Background: on a screw fastening machine a hinged aluminium frame holds the work down in a plastic nest. Magnets in the frame keep it shut. They need something on the nest to pull on, which also serves as the frame's front rest. Each machine has two nests; 2,400 pieces a year.

Datum: the middle of the nest's front edge, on its top face; y to the rear.

- Magnets: 10 mm in diameter, at x 0 and ±58, y 8 mm. They stay 1.5 mm clear of the piece.
- The frame is 134 mm wide and must rest 2 mm above the nest.
- Threads in the nest: M3 at x ±30, y 8 mm.
- The pockets for the work begin at y = 19.5 mm.
- No screw head may lift the frame.
- It is touched by hand and closed on many times a shift.

Magnets need a ferromagnetic partner, which rules out aluminium and austenitic stainless steel. S235 mild steel is cheap and pulls well; zinc plating protects it from hands.

The frame's height fixes the thickness at 2 mm. The strip is 134 mm long, as wide as the frame, so all three magnets lie fully over steel: the outer ones end at x = 63 mm and the strip at 67 mm. It is 18 mm deep, from the nest's front edge to 1.5 mm short of the pockets.

Two countersunk M3 screws hold it. Their heads are 1.86 mm high and so just fit within the sheet, which keeps the frame's seat flat; the countersinks meet the 3.4 mm holes at a depth of 1.66 mm. Corners are rounded to 2 mm.

A flat outline with two holes is laser-cut and countersunk. The laser leaves sharp edges, and hands touch them: the strip is deburred all round and its upper outer edges are chamfered by 0.3 mm. Both are done before plating, so that zinc covers these edges too.

The part in CadQuery (millimetres):

```python
"""Strike strip. The origin is the nest's middle, on its top face; the brief's datum, the front edge, lies at y = -135."""

import cadquery as cq

CLEAR = {3: 3.4, 4: 4.5, 5: 5.5, 6: 6.6, 8: 9}
SUNK_HEAD = 2.24
NEST_L = 270
LID_W = 134
STRIKE_T = 2
STRIKE_L = 18
STRIKE_EDGE = 0.3  # hands touch the upper rim; all other edges are deburred, before plating
MAGNET_Y = -127
STRIKE_SCREW_X = (-30, 30)

strip = (
    cq.Workplane("XY", origin=(0, (STRIKE_L - NEST_L) / 2, 0))
    .box(LID_W, STRIKE_L, STRIKE_T, centered=(True, True, False))
    .edges("|Z")
    .fillet(2)
    .faces(">Z")
    .edges()
    .chamfer(STRIKE_EDGE)
    .faces(">Z")
    .workplane(origin=(0, 0, STRIKE_T))
    .pushPoints([(x, MAGNET_Y) for x in STRIKE_SCREW_X])
    .cskHole(CLEAR[3], SUNK_HEAD * 3, 90)
)

result = strip
```
